The rotor of a 400 W servo motor is built on this shaft, which carries 3.82 N m at peak and runs at 3,000 rpm; 3,000 are made a year. Behind the motor's mounting face, a 17 x 40 x 12 bearing lies from 0 to 12 and locates the shaft both ways, with a DIN 471 circlip on its front; stacked rotor sheets with an 18 mm bore lie from 20 to 52, put on from the rear; and a 12 x 32 x 10 bearing, pushed forward by a spring, lies from 57 to 67. An encoder hub with an 8 mm bore 7 mm deep is drawn against the rear end, at 77, by an M3 screw, and in front of the face the standard shaft end, 14 h6 by 30, is gripped by a clamp.

All seats are round and on one axis, so the shaft is turned from C45 bar from both ends and ground on its journals. Strength is no issue: the 14 mm end sees 16 x 3,820 / (π x 14³) = 7 MPa. The clamp needs no key, so that end stays plain.

- The thickest part is a 21 mm collar from 12 to 20 behind the face. The front bearing seats on one side of it and the rotor sheets on the other.
- From the collar backward every step is smaller: 18, 16, 12 and 8 mm. Sheets and rear bearing each slide over the seats behind their own.
- The rotor seat is 18.04 mm, so it grips the sheets.
- The 16 mm step ends at 57 and takes the push of the rear bearing's spring.
- A groove with a 16.2 mm floor, right in front of the front bearing, holds the circlip.
- The M3 thread in the rear end is 7 mm deep.

The model, in CadQuery:

```python
"""Motor shaft."""

import math
import cadquery as cq

PRESS = 0.02
BEARING_FIT = 0.01
LEAD_IN = 0.5
EDGE = 0.3
DRILL_POINT = 140
PITCH = {2.5: 0.45, 3: 0.5, 4: 0.7, 5: 0.8, 6: 1, 10: 1}  # M10 is the fine thread
FRONT_BEARING = (17, 40, 12)  # 6203
REAR_BEARING = (12, 32, 10)  # 6201
FRONT_SHAFT_CLIP = (16.2, 1, 2.3)  # DIN 471 for 17
CLIP_PLAY = 0.1
FRONT_SEAT, REAR_SEAT = (size[0] + BEARING_FIT for size in (FRONT_BEARING, REAR_BEARING))
MOTOR_PILOT_LENGTH = 3
FLANGE_LENGTH = 11
FRAME_LENGTH = 51
BRACKET_LENGTH = 6
WAVE_ROOM = 1
SHEET, SHEETS, STACK_FRONT_X = 0.5, 64, -20
STACK = SHEET * SHEETS
ROTOR_SEAT = 18
MOTOR_SHAFT, MOTOR_SHAFT_END, SHAFT_COLLAR, SHAFT_SHOULDER = 14, 30, 21, 16  # shaft end 14 h6 x 30
ENCODER_SEAT = 8
FRAME_X = -FLANGE_LENGTH - FRAME_LENGTH
BRACKET_BACK_X = FRAME_X - BRACKET_LENGTH
REAR_BEARING_X = BRACKET_BACK_X + WAVE_ROOM
STACK_X = STACK_FRONT_X - STACK
SHAFT_BACK_X = -77


def stepped(z, *steps):
    """A round body from z on, through steps of (diameter, end z, chamfer at its start, chamfer at its end)."""
    body = cq.Workplane("XY")
    for d, end, first, last in steps:
        step = cq.Workplane("XY", origin=(0, 0, z)).circle(d / 2).extrude(end - z)
        if first:
            step = step.faces("<Z").edges().chamfer(first)
        if last:
            step = step.faces(">Z").edges().chamfer(last)
        body = body.union(step)
        z = end
    return body


HUB_THREAD = 7


def drill_depth(size, thread):
    return thread + 2.5 * PITCH[size]


def drill_tip(d):
    return d / 2 / math.tan(math.radians(DRILL_POINT / 2))


def tapped_hole(size, thread, z):
    """A blind tapped hole from the rear face at z toward the front, with the tap drill's run-on and point."""
    core, depth = size - PITCH[size], drill_depth(size, thread)
    return (
        cq.Workplane("XZ", origin=(0, 0, z))
        .polyline([
            (0, 0), (size / 2, 0), (size / 2, thread), (core / 2, thread),
            (core / 2, depth), (0, depth + drill_tip(core)),
        ])
        .close()
        .revolve(360, (0, 0, 0), (0, 1, 0))
    )


shaft = stepped(
    SHAFT_BACK_X,
    (ENCODER_SEAT - PRESS, REAR_BEARING_X - 1, LEAD_IN, 0),
    (REAR_SEAT, REAR_BEARING_X + REAR_BEARING[2], LEAD_IN, 0),
    (SHAFT_SHOULDER, STACK_X - 1, EDGE, 0),
    (ROTOR_SEAT + 2 * PRESS, STACK_X + STACK, LEAD_IN, 0),
    (SHAFT_COLLAR, -FRONT_BEARING[2], EDGE, EDGE),
    (FRONT_SEAT, MOTOR_PILOT_LENGTH, 0, LEAD_IN),
    (MOTOR_SHAFT, MOTOR_SHAFT_END, 0, 1),
)

# The circlip's groove, in front of the bearing
shaft_groove = (
    cq.Workplane("XY")
    .circle(SHAFT_COLLAR / 2)
    .circle(FRONT_SHAFT_CLIP[0] / 2)
    .extrude(FRONT_SHAFT_CLIP[1] + CLIP_PLAY)
)

result = shaft.cut(shaft_groove).cut(tapped_hole(3, HUB_THREAD, SHAFT_BACK_X))
```
